- Turns a steering motor's torque into the push and pull of two tie rods on a small off-road vehicle.
- Datum: the motor's upright stem. It has a 26 mm spline with 16 teeth, 1.4 mm deep and 19 mm long, below a 34 mm shoulder, and ends in an M20 thread with a nut. The arm must sit on it without play.
- Tie rods: their balls lie 82 mm from the stem and 22 mm to each side of the arm's middle line, 22 mm below its underside. Each stud wedges in a steel seat, 22 mm across, which is welded into the arm. The seats suit a thickness of 12 mm.
- Torque: 220 N m rated, 300 at peak, both ways. Swing: 31.5 degrees each way.
- Made 120 times a year; splashed with mud.

Play in the steering is the thing to avoid, so the hub is slit by 2 mm and an M10 pinch bolt draws it shut on the spline. The bolt decides the thickness. In 20 mm plate its 10.5 mm hole leaves 4.7 mm on each side; in 12 mm it would leave less than 1. The bolt runs 23 mm behind the stem's centre, clear of it, and threads into the far half of the ear.

At 300 N m the teeth carry 24.4 kN on 16 × 1.4 × 19 = 426 mm², or 57 MPa, which suits S355.

The tie rods' seats need 12 mm, so the arm is stepped down from 34 mm outward. At the step it is 58 mm wide, and 3.7 kN × 48 mm bend it to only 26 MPa. The same force acts 28 mm below the plate's middle and twists it to about 42 MPa. It widens toward the end to surround both seats.

The outline is plasma-cut, the spline broached, and the step and the bolt's seat milled. No forging die is needed.

The model, in build123d:

```python
"""Pitman arm. Stepped down to the thickness that the taper seats need."""

import math
from build123d import *

SPLINE_TEETH = 16
SPLINE_PLAY = 0.04
LUG_T = 12
SEAT_D = 22
LEVER_T, LEVER_HALF, LEVER_SPLINE = 20, 24, 26  # a pinch bolt draws the slit hub shut on its spline
PINCH_X, PINCH_EAR, PINCH_SEAT, PINCH_SLIT = -23, -37, (-11, 22), 2
PITMAN = 82
PITMAN_Y = 22
PITMAN_STEP = 34
X, Y, Z = Vector(1, 0, 0), Vector(0, 1, 0), Vector(0, 0, 1)
SIDES = (-1, 1)


def sin(degrees):
    return math.sin(math.radians(degrees))


def cos(degrees):
    return math.cos(math.radians(degrees))


def tan(degrees):
    return math.tan(math.radians(degrees))


def polar(r, angle):
    return r * cos(angle), r * sin(angle)


def plane(origin, z, x=None):
    """A plane through origin, square to z, with its x as near to the given one as it can be."""
    z = Vector(z).normalized()
    x = Vector(x) if x is not None else X if abs(z.X) < 0.9 else Y
    return Plane(Vector(origin), x - z * x.dot(z), z)


def at(origin, z=Z, x=None):
    return plane(origin, z, x).location


def level(z):
    return Plane.XY.offset(z)


def rounded_path(points, radii, closed):
    """Lines through the points, with an arc of its radius in each corner."""
    points, corners = [Vector(p) for p in points], []
    for k, (p, r) in enumerate(zip(points, radii)):
        back, on = (points[k - 1] - p).normalized(), (points[(k + 1) % len(points)] - p).normalized()
        half = back.get_angle(on) / 2
        if not r or half > 89.9:
            corners.append((p, None, p))
        else:
            corners.append((p + back * (r / tan(half)), p + (back + on).normalized() * (r / sin(half) - r), p + on * (r / tan(half))))
    edges = []
    for k, (start, middle, end) in enumerate(corners):
        if middle is not None:
            edges.append(Edge.make_three_point_arc(start, middle, end))
        following = corners[(k + 1) % len(corners)][0]
        if (closed or k < len(corners) - 1) and (following - end).length > 1e-6:
            edges.append(Edge.make_line(end, following))
    return Wire(edges)


def outline(points, r=0):
    """A polygon with rounded corners; a third number in a point is that corner's own radius."""
    if sum(a[0] * b[1] - a[1] * b[0] for a, b in zip(points, [*points[1:], points[0]])) < 0:
        points = points[::-1]
    return Face(rounded_path([p[:2] for p in points], [p[2] if len(p) > 2 else r for p in points], True))


def oblong(x0, x1, y0, y1, r=0):
    return outline([(x0, y0), (x1, y0), (x1, y1), (x0, y1)], r)


def spline_points(d, play=0.0):
    return [polar(d / 2 + play - 1.4 * (k % 4 > 1), 360 / SPLINE_TEETH * (k // 4 + (-0.14, 0.14, 0.36, 0.64)[k % 4])) for k in range(4 * SPLINE_TEETH)]


def spline(d, play=0.0):
    return outline(spline_points(d, play))


def pad(sketch, amount, on=Plane.XY):
    extrude(on * sketch, amount, dir=on.z_dir)


def pocket(sketches, amount, on=Plane.XY):
    extrude([on * s for s in (sketches if isinstance(sketches, list) else [sketches])], amount, dir=on.z_dir, mode=Mode.SUBTRACT)


def drill(points, d, depth, on=Plane.XY):
    """Holes from a plane, along its normal."""
    add([Solid.make_cylinder(d / 2, abs(depth), plane(on.from_local_coords(tuple(p)), on.z_dir * depth)) for p in points], mode=Mode.SUBTRACT)


SEAT_HOLE, SEAT_EDGE = SEAT_D + 0.25, 20
PINCH_BOLT = at((PINCH_X, PINCH_SEAT[1], LEVER_T / 2), Y)


def lever_outline(end, half, r):
    """From the ear behind the hub to a rounded end."""
    side = [(PINCH_EAR, LEVER_HALF, 4), (LEVER_HALF / 2, LEVER_HALF, 40), (end, half, r)]
    return outline([*side, *((x, -y, r) for x, y, r in side[::-1])])


def pinch_lever(shape):
    """The ear is slit; the bolt's head lies on a milled seat, and its thread is in the far half."""
    pad(shape, LEVER_T)
    pocket(spline(LEVER_SPLINE, SPLINE_PLAY), LEVER_T)
    pocket([oblong(PINCH_EAR, 0, -PINCH_SLIT / 2, PINCH_SLIT / 2), oblong(PINCH_EAR, PINCH_SEAT[0], PINCH_SEAT[1], LEVER_HALF)], LEVER_T)
    drill([(0, 0)], 10.5, -PINCH_SEAT[1], Plane(PINCH_BOLT))
    drill([(0, 0)], 10, -2 * LEVER_HALF, Plane(PINCH_BOLT))


PITMAN_HOLES = [(PITMAN, s * PITMAN_Y) for s in SIDES]


def pitman_outline():
    return lever_outline(PITMAN + SEAT_EDGE, PITMAN_Y + SEAT_EDGE + 3, 18)


with BuildPart() as part:
    pinch_lever(pitman_outline())
    pocket(oblong(PITMAN_STEP, 2 * PITMAN, -PITMAN, PITMAN), LEVER_T, level(LUG_T))
    drill(PITMAN_HOLES, SEAT_HOLE, LUG_T)

result = part.part
```
